- The fixed internal gear of a reducer's first stage.
- Three planets roll in it: 33 teeth, module 0.6, 20° pressure angle, 4.5 mm wide, their axes 18 mm from the centre. The sun has 27 teeth.
- It sits in an aluminium seat with a 62.4 mm bore. Heights run from the seat's shoulder; the planets' teeth fill 0 to 4.5 mm, and a loose ring covers the gear from there.
- The seat has four half-round grooves for 2 mm dowels, centred on the 62.4 mm circle, every 90°, from 0.5 mm up.
- Peak reaction: 30 N m, reversing; 362 N at each planet.
- The seat can reach 110 °C. Grease lubrication.
- The joint's free play must stay small, and its cost low.
- 1,500 a year.

Meshing fixes 27 + 2 × 33 = 93 teeth. The open questions are how to keep a thin ring round, and how to hold it in a warm aluminium seat.

Quenching could distort the ring, so I use 42CrMo4 supplied at 32 HRC. It is turned, its key seats are milled while it still has a stub, and the teeth are broached last, straight through. No heat treatment follows. The price is a softer flank than a hardened gear's, and its wear must be tested.

The ring is 62.46 mm across, a 0.06 mm press. Aluminium outgrows steel by about 11 millionths per kelvin, so the grip is gone after 0.06 / (62.4 × 11e-6) = 87 K. Four half-round seats therefore take dowels: 30 N m / 4 / 31.2 mm = 240 N each. Behind each seat 1.5 mm of steel remains to the tooth roots.

The model, in build123d:

```python
"""Input ring gear."""

from math import acos, cos, degrees, dist, pi, radians, sin, tan
from typing import NamedTuple
from build123d import *

class Turned(NamedTuple):
    """A turned blank. base: the height of its underside in the product, which is the piece's own z = 0.
    outside, inside: its steps from below, each (diameter, up to height) or (diameter, up to height, lower chamfer, upper chamfer);
    a negative chamfer fills an inside corner."""
    base: float
    outside: list
    inside: list


EDGE = 0.3
SHRINK = 0.06
INPUT_RING_Z = 38
SHORT_KEY_D = 2
SHORT_KEY_ANGLES = range(0, 360, 90)
PRESSURE_ANGLE = 20
INPUT_MODULE = 0.6
INPUT_TEETH = (27, 33, 93)
INPUT_WIDTH = 4.5
INPUT_RING_D = 62.4
INPUT_RING_BORE = 54.8
INPUT_RING_BACKLASH = 0.03
INPUT_RING_TOP = INPUT_RING_Z + INPUT_WIDTH
INPUT_RING = Turned(INPUT_RING_Z, [(INPUT_RING_D + SHRINK, INPUT_RING_TOP)], [(INPUT_RING_BORE, INPUT_RING_TOP)])


def polar(r, angle):
    return r * cos(radians(angle)), r * sin(radians(angle))


def circle_of(r, angles):
    return [polar(r, a) for a in angles]


def contour(piece, inner=False):
    """(radius, z) along the outside or the bore of a blank, from below, with every outer corner chamfered."""
    steps, into = (piece.inside, 1) if inner else (piece.outside, -1)
    points, low = [], 0
    for k, (d, height, *given) in enumerate(steps):
        r, high = d / 2, height - piece.base
        rises = [into * (steps[n][0] - d) / 2 if 0 <= n < len(steps) else 1 for n in (k - 1, k + 1)]
        below, above = given or [max(0, min(EDGE, 0.6 * rise, 0.4 * (high - low))) for rise in rises]
        points += [(r + into * below, low), (r, low + abs(below))] if below else [(r, low)]
        points += [(r, high - abs(above)), (r + into * above, high)] if above else [(r, high)]
        low = high
    return points


def section(piece):
    with BuildSketch(Plane.XZ) as half:
        Polygon(*contour(piece), *reversed(contour(piece, inner=True)), align=None)
    return half.sketch


def half_tooth(module, teeth, r, thinner):
    """Half the angle that an involute tooth spans at radius r."""
    pitch_r, alpha = module * teeth / 2, radians(PRESSURE_ANGLE)
    at_r = acos(min(1, pitch_r * cos(alpha) / r))
    return degrees((pi * module / 2 - thinner) / (2 * pitch_r) + tan(alpha) - alpha - tan(at_r) + at_r)


def flank(module, teeth, root_r, tip_r, thinner, root_fillet=0.0):
    """(radius, angle) along one flank of the tooth on +x, from root to tip."""
    start_r = max(root_r + root_fillet, module * teeth / 2 * cos(radians(PRESSURE_ANGLE)))
    involute = [(r, half_tooth(module, teeth, r, thinner)) for r in (start_r + (tip_r - start_r) * f for f in (0, 0.15, 0.4, 0.7, 1))]
    return [(root_r, involute[0][1] + degrees(0.7 * root_fillet / root_r))] * (start_r > root_r) + involute


def toothed(module, teeth, root_r, tip_r, thinner, root_fillet=0.0):
    """A disc with involute teeth, the first on +x."""
    side, step = flank(module, teeth, root_r, tip_r, thinner, root_fillet), 360 / teeth
    with BuildLine() as tooth:
        for way in (-1, 1):
            points = [polar(r, way * a) for r, a in side]
            ThreePointArc(points[-5], points[-3], points[-1])
            if root_fillet:
                RadiusArc(points[0], points[1], -way * dist(*points[:2]))
            elif len(points) > 5:
                Line(points[0], points[1])
        Line(polar(tip_r, -side[-1][1]), polar(*side[-1]))
        Line(polar(*side[0]), polar(root_r, step - side[0][1]))
    with BuildSketch() as wheel:
        make_face([edge.rotate(Axis.Z, k * step) for k in range(teeth) for edge in tooth.edges()])
    return wheel.sketch


INPUT_BROACH = (INPUT_MODULE, INPUT_TEETH[2], INPUT_RING_BORE / 2 - 0.05, INPUT_MODULE * (INPUT_TEETH[2] / 2 + 1.25), -INPUT_RING_BACKLASH)


def key_seats(d, angles, seat):
    with BuildSketch() as seats:
        with Locations(circle_of(d / 2, angles)):
            Circle(seat / 2)
    return seats.sketch


with BuildPart() as gear:
    revolve(section(INPUT_RING), Axis.Z)
    extrude(key_seats(INPUT_RING_D, SHORT_KEY_ANGLES, SHORT_KEY_D), INPUT_WIDTH, mode=Mode.SUBTRACT)
    extrude(toothed(*INPUT_BROACH), INPUT_WIDTH, mode=Mode.SUBTRACT)

result = gear.part
```
